Twenty a year are needed of the upright that carries a cart's control console in front of the seated driver. It stands on the steel deck and ends under the console's floor, 280 mm higher. A 10 mm control cable comes up through a 24 mm hole in the deck and leaves through another in the console floor, both on the post's axis; each hole has a rubber grommet with an 18 mm bore and a lip 27 mm across. The console's side cheeks are 116 mm apart inside. The driver may steady himself on the console with 500 N, fore and aft or sideways, 385 mm above the deck. Reckon as if this part alone held it. The cable must not be exposed to boots.

The cable has to run inside, so the post is a tube. A 50 x 50 x 3 box section has a 44 mm bore, which clears the 27 mm grommet lips at both ends, and it leaves 33 mm to each cheek. That is too narrow to lean a welding torch to the foot, so the post is welded in before the cheeks.

The driver's pull gives 500 N x 385 mm = 193 N m at the deck. Over the section's 8 cm³ that is about 24 MPa, low enough for a welded foot in S235 that is shaken all day.

Both ends are sawn square at 280 mm and welded all round to deck and console floor. That also keeps water and dirt on the deck out of the cable's path. From below the path stays open, as the grommets' 18 mm bores leave 4 mm all round the 10 mm cable; a pierced membrane grommet in the deck would close it. No holes are needed in the tube itself, so sawing is the only operation before welding and paint.

The part in CadQuery (millimetres):

```python
"""Console post."""

import cadquery as cq

DECK_Z = 510
CONSOLE_Z = 790
CONSOLE_POST = (50, 50, 3)


def box_radius(section):
    return 1.5 * section[2]


def box_tube(section, length):
    """Box tube along X from 0 to length."""
    w, h, wall = section
    bore = (
        cq.Workplane("YZ")
        .rect(w - 2 * wall, h - 2 * wall)
        .extrude(length)
        .edges("|X")
        .fillet(box_radius(section) - wall)
    )
    return (
        cq.Workplane("YZ")
        .rect(w, h)
        .extrude(length)
        .edges("|X")
        .fillet(box_radius(section))
        .cut(bore)
    )


result = box_tube(CONSOLE_POST, CONSOLE_Z - DECK_Z)
```
